An air-operated shut-off valve for pure gas, vacuum to 1.0 MPa (proof 1.5) at -40 to 80 °C, needs its pressure body, 5,000 a year. Two M5 screws enter from below, diagonally on a 25.4 mm circle, with 6 mm of thread. Both ends, in line, take 10 mm tube in twin-ferrule joints: 5/8-20 UN thread, 20° taper from Ø12.4, socket Ø10.15 x 9.6, bore Ø7.9.

On top lie three Ø28 x 0.1 diaphragms, whose rim underside is the height datum. A Ø28.1 bonnet clamps them with 10 kN on Ø26.4 to Ø27.8. Its M34 x 1 union nut has thread from 2.2 to 8.2 mm and a ceiling at 10.2 mm. The plastic seat, bore Ø7, has its crown at +0.3 mm and its foot 2.2 mm lower; the foot is Ø12.08 x 0.8, with a cone above to Ø11.2 at 1.8 mm. No thread may touch the gas, and the inlet must stay recognisable.

Pure gas and a metal-to-metal rim call for 316L. A 36 x 36 x 29 mm block is milled from drawn bar, then the ends, neck and sealing faces are turned.

The neck stands 8 mm over the ledge, 2.2 mm short of the union's ceiling, so all the clamping force reaches the rims. At its thread relief, Ø32.6 outside and Ø28.2 inside, 10 kN over 210 mm² gives 48 MPa. The ledge is flat from Ø25.8 and its edge is rounded R0.5 where the foils flex.

The seat is pressed into a Ø12 pocket with a 0.5 mm lip, which is staked onto the seat's cone. That holds it without a thread in the gas.

Gas rises through a Ø7 hole, crosses a Ø25 chamber 3 mm deep and falls through a kidney slot 5.6 mm wide. Straight tools reach every passage. The M5 holes are blind. A 14 mm arrow is engraved on the front to tell inlet from outlet.

CAD program (CadQuery, mm):

```python
"""Body, z from its bottom; the brief's height datum, the underside of the diaphragms' rims, is at z = 29."""

from math import atan2, cos, degrees, hypot, radians, sin, tan
import cadquery as cq

EDGE, SMALL_EDGE = 0.3, 0.2  # edge breaks
THREAD_LEAD = 0.7
RELIEF_W = 2
BLOCK_W, BLOCK_H, PORT_Z = 36, 29, 16.2
NECK_RELIEF_D = 32.6
NECK_D, NECK_TOP = 34, 37  # M34 x 1
WELL_D, LEDGE_Z = 28.2, 29  # takes diaphragms and bonnet
CHAMBER_D, CHAMBER_Z, ORIFICE_D, LEDGE_R = 25, 26, 7, 0.5
LIP_W, LIP_Z = 0.5, 28.8  # staked over the seat
OUTLET_W, OUTLET_ARC = 5.6, 24  # kidney slot
DRILL_POINT = 140
MOUNT_D, MOUNT_DEPTH, MOUNT_PCD, MOUNT_ANGLE = 5, 8.5, 25.4, 45  # two M5, with 6 of full thread
MOUNT_DRILL = 4.2
MOUNT_DRILL_DEPTH = 11
ARROW_Z, ARROW_L, ARROW_W, BARB_L, BARB_W = 15, 14, 1, 4.5, 2.4  # the flow arrow tells inlet from outlet
ARROW_DEPTH = 0.15
BOSS_D, BOSS_X, FLARE_D, FLARE_X, WAIST_D, WAIST_X = 23.5, 19.6, 15, 21.2, 13.7, 22.8
END_D = 15.875
END_X = 31.5
END_LEAD = 0.9
SOCKET_D, SOCKET_DEPTH, BORE_D, MOUTH_D, MOUTH_ANGLE = 10.15, 9.6, 7.9, 12.4, 20  # takes tube to 10.13
SEAT_D = 12
SEAT_Z = 27.1
SEAT_FOOT = 0.8
SHOULDER_D = 11.2
SHOULDER_H = 1.8


def slope(degrees):
    return tan(radians(degrees))


LIP_D, LEDGE_D = SEAT_D + 2 * LIP_W, CHAMBER_D + 2 * (LEDGE_Z - LIP_Z)
OUTLET_R = (LIP_D + CHAMBER_D) / 4
MOUTH_X = END_X - (MOUTH_D - SOCKET_D) / 2 / slope(MOUTH_ANGLE)
THREAD_X, NECK_THREAD_Z = WAIST_X + (END_D - WAIST_D) / 2, BLOCK_H + RELIEF_W
BARB_X = ARROW_L / 2 - BARB_L
BARB = [(-ARROW_L / 2, ARROW_W / 2), (BARB_X, ARROW_W / 2), (BARB_X, BARB_W / 2)]
ARROW = [*BARB, (ARROW_L / 2, 0), *[(x, -y) for x, y in BARB[::-1]]]
PORTS = (-1, 1)  # inlet, outlet


def turned(*corners):
    """A section of (diameter, z) corners, revolved about the z axis."""
    section = cq.Workplane("XZ").polyline([(d / 2, z) for d, z in corners]).close()
    return section.revolve(360, (0, 0, 0), (0, 1, 0))


def drilled(d, mouth, bottom):
    """A hole on the z axis that ends in the drill's point."""
    point = d / 2 / slope(DRILL_POINT / 2)
    return turned((0, mouth), (d, mouth), (d, bottom), (0, bottom + (point if bottom > mouth else -point)))


def at_port(shape, side):
    """A shape on the z axis, laid along the port on this side."""
    return shape.rotate((0, 0, 0), (0, 1, 0), side * 90).translate((0, 0, PORT_Z))


staked = True

end = turned(
    (0, BLOCK_W / 2), (BOSS_D, BLOCK_W / 2), (BOSS_D, BOSS_X - SMALL_EDGE), (BOSS_D - 2 * SMALL_EDGE, BOSS_X),
    (FLARE_D, BOSS_X), (WAIST_D, FLARE_X), (WAIST_D, WAIST_X), (END_D, THREAD_X),
    (END_D, END_X - END_LEAD), (END_D - 2 * END_LEAD, END_X),
    (MOUTH_D, END_X), (SOCKET_D, MOUTH_X), (SOCKET_D, END_X - SOCKET_DEPTH), (0, END_X - SOCKET_DEPTH),
)

body = (
    cq.Workplane("XY")
    .box(BLOCK_W, BLOCK_W, BLOCK_H, centered=(True, True, False))
    .edges("|Z or <Z")
    .chamfer(EDGE)
)
for side in PORTS:
    body = body.union(at_port(end, side))
body = body.union(turned(
    (0, BLOCK_H), (NECK_RELIEF_D, BLOCK_H), (NECK_RELIEF_D, NECK_THREAD_Z - THREAD_LEAD), (NECK_D, NECK_THREAD_Z),
    (NECK_D, NECK_TOP - THREAD_LEAD), (NECK_D - 2 * THREAD_LEAD, NECK_TOP), (0, NECK_TOP),
))

# Well, rounded ledge, chamber, and the seat's pocket, whose lip leans on the seat's cone once it is staked
root = SEAT_Z + SEAT_FOOT
lean = (SEAT_D - SHOULDER_D) * (LIP_Z - root) / (SHOULDER_H - SEAT_FOOT) if staked else 0
body = body.cut(turned(
    (0, NECK_TOP), (WELL_D + 2 * EDGE, NECK_TOP), (WELL_D, NECK_TOP - EDGE), (WELL_D, LEDGE_Z),
    (LEDGE_D, LEDGE_Z), (CHAMBER_D, LIP_Z), (CHAMBER_D, CHAMBER_Z),
    (LIP_D, CHAMBER_Z), (LIP_D, root), (LIP_D - lean, LIP_Z), (SEAT_D - lean, LIP_Z), (SEAT_D, root), (SEAT_D, SEAT_Z),
    (0, SEAT_Z),
))
body = (
    body.edges("%CIRCLE")
    .filter(lambda e: abs(2 * e.radius() - LEDGE_D) + abs(e.Center().z - LEDGE_Z) < 1e-3)
    .fillet(LEDGE_R)
)

# The inlet rises through the seat; the outlet falls from the chamber's floor
body = body.cut(drilled(ORIFICE_D, SEAT_Z, PORT_Z))
inner, outer = OUTLET_R - OUTLET_W / 2, OUTLET_R + OUTLET_W / 2
c, s = cos(radians(OUTLET_ARC / 2)), sin(radians(OUTLET_ARC / 2))
outlet = (
    cq.Workplane("XY", origin=(0, 0, PORT_Z))
    .moveTo(outer * c, -outer * s)
    .threePointArc((outer, 0), (outer * c, outer * s))
    .tangentArcPoint((inner * c, inner * s), relative=False)
    .threePointArc((inner, 0), (inner * c, -inner * s))
    .tangentArcPoint((outer * c, -outer * s), relative=False)
    .close()
    .extrude(CHAMBER_Z - PORT_Z)
)
body = body.cut(outlet)
for side, bottom in zip(PORTS, (0, OUTLET_R)):
    body = body.cut(at_port(drilled(BORE_D, END_X, bottom), side))

mount = (
    cq.Workplane("XY")
    .circle(MOUNT_D / 2)
    .extrude(MOUNT_DEPTH)
    .union(drilled(MOUNT_DRILL, 0, MOUNT_DRILL_DEPTH))
    .translate((MOUNT_PCD / 2, 0, 0))
)
for angle in (MOUNT_ANGLE, MOUNT_ANGLE + 180):
    body = body.cut(mount.rotate((0, 0, 0), (0, 0, 1), angle))

# The arrow's outline, a vee line on the front
for (xa, ya), (xb, yb) in zip(ARROW, ARROW[1:] + ARROW[:1]):
    line = (
        cq.Workplane("XZ", origin=(0, -BLOCK_W / 2, ARROW_Z))
        .center((xa + xb) / 2, (ya + yb) / 2)
        .slot2D(hypot(xb - xa, yb - ya) + 2 * ARROW_DEPTH, 2 * ARROW_DEPTH, degrees(atan2(yb - ya, xb - xa)))
        .extrude(-0.9 * ARROW_DEPTH, taper=45)
    )
    body = body.cut(line)

result = body
```
